The shaft of a 3000 rpm servo motor carries the rotor and drives the machine. Stations count rearward from the mounting face. The machine takes a 24 h6 end, 50 mm long, with its tip at -55 mm and a keyway 8 mm wide and 36 mm long. A rubber seal runs on 30 mm between -3 and 4 mm. A 30 mm bore ball bearing sits from 7 to 23 mm and takes thrust both ways. The rotor core, brittle sintered steel bored 32 H6, grips from 36 to 99 mm. A 20 mm bore bearing starts at 113 mm and is 14 mm wide. An encoder coupling hub, bored 7 mm with a flat 3 mm off the axis, occupies 128.6 to 133.6 mm. The tip sees 980 N radially and 490 N axially, with 21.6 N m peak torque, on 20,000 shafts a year.

Every seat is assembled from one end or the other, so the diameters step up from both ends to a single 38 mm collar. The front bearing bears on one side of it and the rotor core on the other. A circlip groove ahead of the bearing takes thrust the other way.

C45 turned from bar is enough. At the shoulder of the 24 mm end, 980 N × 50 mm bends a section of 1,357 mm³ to 36 MPa. The seal's track must be induction hardened, because a lip wears soft steel.

The three seats are ground to an h5 band. Both bearing journals are drawn at 0.011 mm over nominal, since rings that turn under load must not be loose. The core's seat is 32.037 mm at most. It is 0.010 to 0.037 mm tight in its bore: a light press that spares the sintered steel. Reliefs 2 mm wide let the grinding wheel run out. The small stub has a milled flat that drives the encoder.

The part in build123d (millimetres):

```python
"""Shaft."""

import math
from build123d import *

HUB_PLAY = 0.1
LEAD = 0.5  # lead-in chamfer
STACK_Z = 30
STACK_L = 75
CORE_BORE = 32
CORE_RECESS = 6
FRONT_BEARING = (30, 62, 16)
REAR_BEARING = (20, 47, 14)
FRONT_BEARING_Z, REAR_BEARING_Z = 7, 113
CLIP_GROOVE = 28.6
CLIP_SLOT = 1.6
SHAFT_D, SHAFT_OUT, SHAFT_END_L, CENTRE_D, SHOULDER_R = 24, 55, 50, 5, 1
KEY_W, KEY_DEEP, KEY_L, KEY_BACK = 8, 4, 36, 5
COLLAR_D, NECK_D, STUB_D, STUB_FLAT, STUB_CENTRE_D = 38, 26, 7, 0.5, 3
BEARING_FIT, CORE_FIT = 0.011, 0.037  # on the shaft: the upper limits of k5, and of p5, a light press that the sintered core bears
UNDERCUT_W, UNDERCUT = 2, 0.3  # grinding reliefs
SLIDER_Z = 135
SLIDER_T = 2
FLOAT = 0.4
HUB_H = 5
RETAINER_Z = FRONT_BEARING_Z + FRONT_BEARING[2]
CORE_SEAT_Z = STACK_Z + CORE_RECESS
MOTOR_HUB_Z = SLIDER_Z - SLIDER_T / 2 - FLOAT - HUB_H


def lean(height, angle):
    return height * math.tan(math.radians(angle))


def outline(corners, plane=Plane.XZ):
    """A sketch through (u, v) or (u, v, corner radius); on the default plane, a half section to revolve."""
    with BuildSketch(plane) as sketch:
        with BuildLine():
            Polyline(*[c[:2] for c in corners], close=True)
        make_face()
        for u, v, radius in (c for c in corners if len(c) == 3):
            fillet(sketch.vertices().sort_by_distance((u, v, 0))[0], radius)
    return sketch.sketch


JOURNAL_R, SEAT_R, TAIL_R, STUB_R = (FRONT_BEARING[0] + BEARING_FIT) / 2, (CORE_BORE + CORE_FIT) / 2, (REAR_BEARING[0] + BEARING_FIT) / 2, (STUB_D - HUB_PLAY) / 2
FLAT_Y = STUB_R - STUB_FLAT
SHOULDER_Z, SEAT_END_Z, SHAFT_END_Z = SHAFT_END_L - SHAFT_OUT, STACK_Z + STACK_L - CORE_RECESS, MOTOR_HUB_Z + HUB_H
SHAFT_FRONT = [
    (SHAFT_D / 2 - 1, -SHAFT_OUT), (SHAFT_D / 2, 1 - SHAFT_OUT), (SHAFT_D / 2, SHOULDER_Z, SHOULDER_R), (JOURNAL_R - 1, SHOULDER_Z),
    (JOURNAL_R, SHOULDER_Z + 2), (JOURNAL_R, RETAINER_Z), (COLLAR_D / 2 - LEAD, RETAINER_Z), (COLLAR_D / 2, RETAINER_Z + LEAD), (COLLAR_D / 2, CORE_SEAT_Z)]
SHAFT_REAR = [
    (STUB_R - LEAD, SHAFT_END_Z), (STUB_R, SHAFT_END_Z - LEAD), (STUB_R, MOTOR_HUB_Z), (TAIL_R - 1, MOTOR_HUB_Z), (TAIL_R, MOTOR_HUB_Z - 1), (TAIL_R, REAR_BEARING_Z),
    (NECK_D / 2 - LEAD, REAR_BEARING_Z), (NECK_D / 2, REAR_BEARING_Z - LEAD), (NECK_D / 2, SEAT_END_Z), (SEAT_R - LEAD, SEAT_END_Z), (SEAT_R, SEAT_END_Z - 2),
    (SEAT_R, CORE_SEAT_Z), (COLLAR_D / 2, CORE_SEAT_Z)]
SHAFT_GROOVES = [  # floor radius, from, width: the circlip's, then three reliefs
    (CLIP_GROOVE / 2, FRONT_BEARING_Z - CLIP_SLOT, CLIP_SLOT), (JOURNAL_R - UNDERCUT, RETAINER_Z - UNDERCUT_W, UNDERCUT_W),
    (SEAT_R - UNDERCUT, CORE_SEAT_Z, UNDERCUT_W), (TAIL_R - UNDERCUT, REAR_BEARING_Z, UNDERCUT_W)]


def stub_flat(z):
    """What is milled off a stub for its coupling hub."""
    with BuildPart() as flat:
        with Locations((0, FLAT_Y, z)):
            Box(STUB_D, STUB_D, HUB_H, align=(Align.CENTER, Align.MIN, Align.MIN))
    return flat.part


with BuildPart() as shaft:
    revolve(outline([(0, lean(CENTRE_D / 2, 60) - SHAFT_OUT), (CENTRE_D / 2, -SHAFT_OUT), *SHAFT_FRONT, *SHAFT_REAR[-2::-1],
                     (STUB_CENTRE_D / 2, SHAFT_END_Z), (0, SHAFT_END_Z - lean(STUB_CENTRE_D / 2, 60))]), Axis.Z)
    for floor, z, width in SHAFT_GROOVES:
        revolve(outline([(floor, z), (floor + 1.5, z), (floor + 1.5, z + width), (floor, z + width)]), Axis.Z, mode=Mode.SUBTRACT)
    with BuildSketch(Plane.XZ.offset(-SHAFT_D / 2)):
        with Locations((0, KEY_BACK + KEY_L / 2 - SHAFT_OUT)):
            SlotOverall(KEY_L, KEY_W, rotation=90)
    extrude(amount=KEY_DEEP, mode=Mode.SUBTRACT)
    add(stub_flat(MOTOR_HUB_Z), mode=Mode.SUBTRACT)

result = shaft.part
```
